Please design the shaft that carries the drive from a toy robot's gear module out to its track wheel. It must slide in and out by hand.

Measure from the stop inside the module's output hub, x = 0. The hub grips the shaft up to 11.3 mm. Then come:

- a bush, 11.6 to 19.4
- a 4.9 mm hole in the inner rail, 19.6 to 27.4, widened to 6.2 mm over the last 0.8 mm at each end
- a guide disc, 27.6 to 33.6
- the wheel's hub, 33.7 to 51.4
- a 4.9 mm hole in the outer rail, 51.6 to 59.4, widened in the same way
- a retaining bush, 59.6 to 63.5

Hub, bushes, disc and wheel will be bored to suit your section. The rail holes are the bearings and get no grease.

A clutch limits the torque to 0.07 N m, and the speed is 85 rpm at most. The stretched belt also loads the shaft sideways. Each robot has two, so 120,000 a year.

The shaft must turn together with five pieces without a screw or key, yet run in round holes. A cross section does both: four ribs 1.8 mm wide, their tips on a 4.7 mm circle. The tips run in the 4.9 mm rail holes with 0.2 mm of play, and the flanks carry the torque.

The cross's torsion constant is about 15 mm⁴, so 0.07 N m gives 70 × 1.8 / 15 = 8.4 MPa in shear, which acetal bears easily. Bending under the belt's pull is still to be tested. Acetal also runs dry against the rails and lets the tight bores slide along it.

The length is 63.8 mm, from the stop to just past the last bush, so the shaft passes right through that bush. Both ends are tapered by 0.5 mm to find the bores. The section is constant and has no thick core, which suits injection moulding.

The part in OpenSCAD (millimetres):

```openscad
// Drive axle, along z; the stop, x = 0 in the brief, is at z = 0.1 here.

$fn = 96;

PITCH = 8;
AXLE = 4.7;
AXLE_RIB = 1.8;
PLAY = 0.1;

pitches = 8;

r = AXLE / 2;
z0 = PLAY;
z1 = pitches * PITCH - PLAY;
lead = 0.5;

module cross(rib, across) {
    square([across, rib], center = true);
    square([rib, across], center = true);
}

intersection() {
    rotate_extrude()
        polygon([[0, z0], [r - lead, z0], [r, z0 + lead], [r, z1 - lead], [r - lead, z1], [0, z1]]);
    linear_extrude(z1 + 1)
        cross(AXLE_RIB, AXLE + 1);
}
```
